Behind our grinder's table stands a splash wall with a notch for the wheelhead. A shutter must close the notch below the head and follow the head up and down. 200 a year, in coolant and grit.

Heights are from the spindle axis with the head at its lowest; it rises 405.
- Rods on the head: 16 in diameter, 131 each side of the middle, 112 below the axis. The saddle carries the shutter along them.
- Rollers on the rods: 22 in diameter, on M8 bolts lying crosswise, 93 below the axis and 15 behind the guides' plane. Rollers and nuts end 180 from the middle.
- Guides on the wall: grooves 3 wide, floors 250.5 from the middle, from 250 below to 120 above.
- Notch: 294 wide, its floor 128 below.
- Coolant channel under the shutter: its bottom is 402 below.
- The wall is 33 behind the guides' plane.

If something blocks the shutter, the head must still be able to go down.

The shutter hangs on the head's rods by its rollers and is fixed to nothing. If it meets an obstacle, the rollers lift off, but after 4 the rods stand on the edge of the middle part, and steel all the way down would stop the head there. So the steel ends 160 below the axis and 240 from the middle, 3 clear of the guides, and an apron of 2 mm polyethylene hangs from it down to 395 and runs in the grooves. When it is blocked, the rods push the steel on down, and the apron bends out of the grooves. With a stiffness of 1,000 N/mm² and a strength of 25, a sheet held at both edges gives way at about 1.9 x 2² x √(1,000 x 25) = 1,200 N; the head's feed pushes with 12,000. With the head at its lowest, 402 - 160 = 242 are left under the steel for the obstacle and the bent apron.

The steel is one piece of 2 mm DC01, laser cut, bent and painted, weighing 25,400 x 2 mm³ of steel, or 0.4 kg. It lies in front of the apron, which takes the guides' plane, so coolant runs down over the joint.

The apron is a piece of its own, 498 wide and 269 high. It runs 6 deep in both grooves with 1.5 of play at each edge: 20 degrees warmer, it is 0.0002 x 498 x 20 = 2 wider, and at 500 wide, with 1 of play in all, it would jam. Five M5 x 12 button screws, 110 apart and 142 below the axis, hold it to the steel, with large washers and lock nuts behind. Its holes are 8, to let it grow.

The middle part, steel and apron together, reaches from 124 to 395 below the axis. Its top passes 4 under the rods, and its bottom stays 7 above the channel. That limits the height: the notch's floor stays covered until the head has risen 395 - 128 = 267, and above that a gap opens. With the head right up, 110 of the apron is still in the guides.

At each side a horn rises 50 higher, because the roller bolts lie above the middle part's edge. A tab folded back from each horn carries the bolt in a 9 hole. The tabs reach 26 behind the apron and clear the wall by 6.

CAD program (FreeCAD, mm):

```python
"""The shutter's steel. Two tabs, folded back from its notch, carry the rollers; the apron hangs behind it. y = 0 is the apron's back, 1 behind the guides' plane."""

import math
import FreeCAD as App
import Part
from FreeCAD import Vector

X, Y, Z = Vector(1, 0, 0), Vector(0, 1, 0), Vector(0, 0, 1)
CLEARANCE = {5: 5.5, 8: 9}  # ISO 273 medium

SHEET = 2
APRON_T = 2  # polyethylene: it runs in the guides, and bends out of them if it is blocked
FRONT = -APRON_T - SHEET  # of the steel
SHUTTER_ROD_Z = -112
SHUTTER_ROD_D = 16
SHUTTER_HALF, SHUTTER_NOTCH, SHUTTER_Z = 240, 180, (-160, -124, -74)  # heights from the spindle: lower edge, notch, top
APRON_SCREWS_X, APRON_SCREWS_Z = (-220, -110, 0, 110, 220), -142
SHUTTER_ROLLER, ROLLER_Y = (8.2, 22, 50), 14


def folded(x, y, z, end_x, end_y, t):
    """The section of a sheet bent at the corner (x, y), with an inside radius of one thickness."""
    c = Vector(x + 2 * t, y + 2 * t, z)  # centre of the bend
    diagonal = Vector(-math.sqrt(0.5), -math.sqrt(0.5), 0)
    outer = Part.Arc(c - X * (2 * t), c + diagonal * (2 * t), c - Y * (2 * t))
    inner = Part.Arc(c - Y * t, c + diagonal * t, c - X * t)
    near = Part.makePolygon([c - Y * (2 * t), Vector(end_x, y, z), Vector(end_x, y + t, z), c - Y * t])
    far = Part.makePolygon([c - X * t, Vector(x + t, end_y, z), Vector(x, end_y, z), c - X * (2 * t)])
    return Part.Face(Part.Wire([outer.toShape(), *near.Edges, inner.toShape(), *far.Edges]))


low, notch, top = SHUTTER_Z

plate = Part.makeBox(2 * SHUTTER_HALF, SHEET, top - low, Vector(-SHUTTER_HALF, FRONT, low))
plate = plate.makeFillet(5, [e for e in plate.Edges if e.Length < SHEET + 0.01])
half = SHUTTER_NOTCH + 8
plate = plate.cut(Part.makeBox(2 * half, 3 * SHEET, top - notch + 1, Vector(-half, FRONT - SHEET, notch)))

section = folded(SHUTTER_NOTCH, FRONT, notch + 4, SHUTTER_NOTCH + 10, 2 * ROLLER_Y - SHEET, SHEET)
tab = section.extrude(Z * (top - notch - 4))
shutter = plate.multiFuse([tab, tab.mirror(Vector(0, 0, 0), X)]).removeSplitter()

# Clearance holes for the roller screws, in line through both tabs
reach = SHUTTER_NOTCH + 10
roller_z = SHUTTER_ROD_Z + (SHUTTER_ROD_D + SHUTTER_ROLLER[1]) / 2
shutter = shutter.cut(Part.makeCylinder(CLEARANCE[8] / 2, 2 * reach, Vector(-reach, ROLLER_Y, roller_z), X))

# Clearance holes for the apron's screws
for x in APRON_SCREWS_X:
    shutter = shutter.cut(Part.makeCylinder(CLEARANCE[5] / 2, 3 * SHEET, Vector(x, FRONT - SHEET, APRON_SCREWS_Z), Y))

result = shutter
Part.show(result)
```
